A robot's folding leg ends in a cross tube that carries two castors. A rod beside the leg keeps the castors upright by holding this tube's angle. The part wanted here joins rod and tube. The datum is the tube's axis, and the face of the leg's bearing flange.

- Tube: 25 mm outside, within 0.1 either way, 2 mm wall, with a vertical 3 mm cross hole 14.7 mm from the flange.
- Rod pivot: 38 mm inward of the tube's axis and 15 mm below it.
- The rod's end lies up to 7.6 mm from the flange. Its pin has an 8 mm journal, 13.3 mm long, whose head starts 21 mm from the flange.
- The castor's block begins 47 mm from the flange.
- The rod pulls or pushes with up to 200 N.
- The part also keeps the tube from sliding into the leg.
- Wet courts, dust; 4,000 a year.

The rod's 200 N at up to 41 mm gives 8.2 N·m on the tube. A clamp could slip and lose the castors' angle, so a 3 mm spring pin, 40 mm long, goes through part and tube. It carries 8.2/0.025 = 328 N on each side.

Glass-filled nylon needs no coating on wet courts, and can be moulded with both faces cored. The ring is 42 mm across and 29 mm long, and its end stands 0.2 mm off the bearing flange, which stops the tube's slide. Four pockets from each side leave thin walls, a 3 mm middle web and four ribs. The pin runs where the web crosses two of the ribs, and so bears on 7.3 mm of nylon at each side: 328/(7.3 × 3) = 15 MPa.

The arm is an I-section, 12.6 mm thick, and fits the pin's journal with 0.7 mm of play. The pin's hole is drilled from both sides after moulding.

The model, in FreeCAD:

```python
"""Lever. The origin lies on the tube's axis, 14.7 from the bearing flange.
The arm is drawn level, along -x; in place it dips by 21.5 degrees, and the spring pin's hole then stands upright."""

import FreeCAD as App
import Part
from FreeCAD import Vector
import math

C = "corner"
FOOT_TUBE_D = 25
TUBE_PLAY = 0.4  # in a bore that a tube slides through; the drawn tube is sold to 0.1 either way
FOOT_YOKE = (42, 89, 57)
ROD_OFFSET = (-38, -15)
ROD_PIN_D = 8
LEVER_L = 29
ARM_T = 12.6
ARM_DIP = math.degrees(math.atan2(-ROD_OFFSET[1], -ROD_OFFSET[0]))


def tan(angle):
    return math.tan(math.radians(angle))


def polar(r, angle, about=(0, 0)):
    return about[0] + r * math.cos(math.radians(angle)), about[1] + r * math.sin(math.radians(angle))


def rail(points, z):
    """The closed wire through an outline's points."""
    spots = [Vector(p[0], p[1], z) for p in points] * 2
    corners = [i for i, p in enumerate(points) if C in p]
    edges = []
    for a, b in zip(corners, [*corners[1:], corners[0] + len(points)]):
        if b - a > 1:
            curve = Part.BSplineCurve()
            curve.interpolate(spots[a:b + 1])
        else:
            curve = Part.LineSegment(spots[a], spots[b])
        edges.append(curve.toShape())
    return Part.Wire(edges)


def inset(points, d):
    """A counterclockwise outline moved inward by d."""
    flat = [Vector(p[0], p[1], 0) for p in points]
    out = []
    for i, p in enumerate(flat):
        a = (p - flat[i - 1]).normalize()
        b = (flat[(i + 1) % len(flat)] - p).normalize()
        way = (a + b).normalize()
        q = p + Vector(-way.y, way.x, 0) * (d / (max(way.dot(a), 0.5) if C in points[i] else 1))
        out.append((q.x, q.y, *[C] * (C in points[i])))
    return out


def ruled(*wires):
    return Part.makeLoft(list(wires), True, True)


def taper(depth, d, draft):
    """A round boss or core pin on the XY plane, narrowing by the draft over its depth."""
    return Part.makeCone(d / 2, d / 2 - depth * tan(draft), depth)


def sector(r0, r1, half, z0, z1, lean):
    """A drafted piece of a ring about +y, narrowing from z0 to z1."""
    def ring(z, less):
        arcs = [[Vector(*polar(r, 90 + way * (half - math.degrees(less / r))), z) for way in (-1, 0, 1)]
                for r in (r0 + less, r1 - less)]
        return Part.Wire([
            Part.Arc(*arcs[0]).toShape(),
            Part.LineSegment(arcs[0][2], arcs[1][2]).toShape(),
            Part.Arc(*arcs[1][::-1]).toShape(),
            Part.LineSegment(arcs[1][0], arcs[0][0]).toShape(),
        ])
    return ruled(ring(z0, 0), ring(z1, abs(z1 - z0) * tan(lean)))


FOOT_PIN_D = 3


def lever_blank():
    """A ring on the foot tube (along y) with the arm that the levelling rod pulls, along -x."""
    arm, outer, bore = math.hypot(*ROD_OFFSET), FOOT_YOKE[0] / 2, (FOOT_TUBE_D + TUBE_PLAY) / 2
    half = taper(LEVER_L / 2, 2 * outer, 0.7)

    # the arm's flanks start 1 inside its round end and lean inward by 1 degree
    end = taper(ARM_T / 2, 16, 1)
    end.translate(Vector(-arm, 0, 0))
    slope = (13 - 8) / (arm - 14)
    lean = ARM_T / 2 * tan(1) * math.hypot(1, slope)
    corners = [(-arm - 1, slope - 8), (-14, -13), (-14, 13), (-arm - 1, 8 - slope)]
    web = Part.Face(Part.makePolygon([Vector(x, y, 0) for x, y in corners + corners[:1]]))
    flanks = web.extrude(Vector(0, lean, ARM_T / 2)).common(web.extrude(Vector(0, -lean, ARM_T / 2)))
    half = half.fuse(end.fuse(flanks).removeSplitter()).removeSplitter()

    half = half.cut(taper(LEVER_L / 2, 2 * bore, -0.8))
    for a in (-45.5, 45.5, -134.5, 134.5):
        recess = sector(bore + 2.3, outer - 2.3, 40.5, LEVER_L / 2 + 0.5, 1.5, 1)
        recess.rotate(Vector(0, 0, 0), Vector(0, 0, 1), a - ARM_DIP)
        half = half.cut(recess)
    pocket = [
        (*polar(6.8, -62, (-arm, 0)), C),
        (*polar(outer + 0.2, 206), C),
        (-outer - 0.2, 0),
        (*polar(outer + 0.2, 154), C),
        (*polar(6.8, 62, (-arm, 0)), C),
        (6.8 - arm, 0),
    ]
    half = half.cut(ruled(rail(pocket, 1.5), rail(inset(pocket, -0.12), ARM_T / 2 + 0.5)))
    half = half.cut(Part.makeCylinder(ROD_PIN_D / 2, 8, Vector(-arm, 0, 0)))

    blank = half.fuse(half.mirror(Vector(0, 0, 0), Vector(0, 0, 1))).removeSplitter()
    blank.rotate(Vector(0, 0, 0), Vector(1, 0, 0), 90)
    return blank


pin = Part.makeCylinder(FOOT_PIN_D / 2, 60, Vector(0, 0, -30))
pin.rotate(Vector(0, 0, 0), Vector(0, 1, 0), ARM_DIP)
lever = lever_blank().cut(pin)

result = lever
Part.show(result)
```
